A CO2 sensor reaches down into an incubator's chamber through 41 mm of warm water that lies on the chamber roof. Your part surrounds the sensor and keeps it dry.

The sensor's body is 38 mm in diameter and 30 mm tall. It is fitted, and later replaced, from inside the chamber, through a 43 mm round hole in the 1.2 mm stainless roof. The hole's centre is 110 mm left of the cabinet's centre line and 290 mm behind its front face. The sensor's lead leaves upward.

The tank's roof, 1.2 mm stainless too, has its outer face 42.2 mm above that of the chamber roof, and gets a hole to suit your part. Both roofs are there first. Your part is lowered in, and must then be sealed to each of them without access to the water side.

The water reaches 50 °C. We build 3,000 cabinets a year, with one of these in each.

The sensor is round, so a piece of stock tube does the job, with no bending and no seam to weld. I saw it from 50 x 1.5 mm stainless 304, tumble off the burrs, weld it in and passivate it.

The 47 mm bore leaves 4.5 mm around the 38 mm body. It also leaves a 2 mm ledge of chamber roof inside the tube, around the 43 mm hole. The lower weld goes on that ledge, because the tube's outer foot is shut inside the water space. The tube stands on the roof and doesn't enter the hole, so the hole in the tank roof alone places it.

At 44.2 mm long it ends 2 mm above the tank roof, which gives the upper weld an edge to run along.

Pressure plays no part: 41 mm of water is only 0.4 kPa. The 1.5 mm wall is close to the 1.2 mm roofs, so both sides of each weld heat alike.

CAD program (build123d, mm):

```python
"""Sensor well, about its own axis; z = 0 is the outer face of the chamber roof, on which it stands."""

from build123d import *

T = 1.2
MID = 572  # height of the chamber's middle above the floor
CHAMBER_H = 681
WATER_TOP = 41
JACKET_TOP = CHAMBER_H / 2 + WATER_TOP + 2 * T
CEILING, ROOF = MID + CHAMBER_H / 2, MID + JACKET_TOP
WELL_H = ROOF - CEILING - T + 2
SENSOR_WELL_D = 50
TUBE_WALL = 1.5


def turned(profile, bore=0):
    with BuildPart() as part:
        with BuildSketch(Plane.XZ):
            Polygon((bore / 2, profile[0][1]), *profile, (bore / 2, profile[-1][1]), align=None)
        revolve(axis=Axis.Z)
    return part.part


d = SENSOR_WELL_D
bore = SENSOR_WELL_D - 2 * TUBE_WALL
length = WELL_H

result = turned([(d / 2, 0), (d / 2, length)], bore)
```
